A 0.64 kg drone stands at its nose and tail on two of these legs, one each, so 4,000 are needed a year. The top meets the underside of a 2 mm plate with a countersunk 3.2 mm hole, and the lower end is pushed into a rubber foot with a 4.8 mm bore, 7 mm deep, over a 1 mm sole; sensors that hang 6 mm below the plate must stay at least 7 mm off the ground. In a bad landing one leg may take 63 N along its length and 30 N sideways at the ground.

Sensor depth and ground clearance need 13 mm under the plate. With the foot's 1 mm sole, a 13 mm leg gives 14 mm and so 1 mm in hand.

The leg is 5 mm round aluminium bar, 6061-T6, sawn, faced and tapped. Bar of that size needs no turning outside, and it stretches the foot's 4.8 mm bore by 0.2 mm, so the foot holds by itself. An M3 thread runs right through: in so short a piece one tapping pass is simpler than two blind holes, and either end can go up.

Sideways load is the hard case. At the plate, 30 N × 14 mm = 420 N mm acts on a tube of 5 mm outside and 3 mm inside, 10.7 mm³, which gives 39 MPa, far below the alloy's yield. Chamfers of 0.3 mm at the ends help it into the foot.

CAD program (build123d, mm):

```python
"""Standoff 13."""

import math
from build123d import *

POST_D = 5
FOOT_POST, SIDE_POST, CORE_POST, TOP_POST = 13, 15, 25, 40
M3_CORE = 2.5
POST_THREAD, POST_DRILLED = 6.5, 8.5


def outline(corners, inset=0):
    """A face through corners (u, v, radius), drawn in by inset all round."""
    points = [Vector(u, v) for u, v, _ in corners]
    count = len(points)
    way = math.copysign(1, sum(a.cross(b).Z for a, b in zip(points, points[1:] + points[:1])))
    ends = []
    for k, (_, _, radius) in enumerate(corners):
        come, go = (points[k] - points[k - 1]).normalized(), (points[(k + 1) % count] - points[k]).normalized()
        turn = math.atan2(come.cross(go).Z, come.dot(go))
        left = Vector(-come.Y - go.Y, come.X + go.X).normalized()
        tip = points[k] + left * (way * inset / math.cos(turn / 2))
        radius = radius and max(radius - inset * way * math.copysign(1, turn), 0.2)
        reach, rise = radius * abs(math.tan(turn / 2)), radius * (1 / math.cos(turn / 2) - 1)
        ends.append((tip - come * reach, tip + left * math.copysign(rise, turn), tip + go * reach))
    edges = []
    for (start, middle, end), following in zip(ends, ends[1:] + ends[:1]):
        if (end - start).length > 1e-6:
            edges.append(Edge.make_three_point_arc(start, middle, end))
        if (following[0] - end).length > 1e-6:
            edges.append(Edge.make_line(end, following[0]))
    face = Face(Wire(edges))
    return face if face.normal_at().Z > 0 else -face


def section(*points):
    """A half section through (radius, height) or (radius, height, corner radius), to revolve about Z."""
    return Plane.XZ * outline([(*p, 0)[:3] for p in points])


LOW = (Align.CENTER, Align.CENTER, Align.MIN)


def make_standoff(length):
    """M3 round standoff: short ones are tapped through, long ones from both ends."""
    with BuildPart() as post:
        Cylinder(POST_D / 2, length, align=LOW)
        chamfer(post.edges().filter_by(GeomType.CIRCLE), 0.3)
        if length <= SIDE_POST:
            Hole(1.5)
        else:
            point = POST_DRILLED + 0.3 * M3_CORE
            hole = section((0, 0), (1.5, 0), (1.5, POST_THREAD), (M3_CORE / 2, POST_THREAD), (M3_CORE / 2, POST_DRILLED), (0, point))
            with Locations((0, 0, 0), Location((0, 0, length), (180, 0, 0))):
                add(Solid.revolve(hole, 360, Axis.Z), mode=Mode.SUBTRACT)
    return post.part


result = [make_standoff(length) for length in (FOOT_POST, SIDE_POST, CORE_POST, TOP_POST) if length == FOOT_POST][0]
```
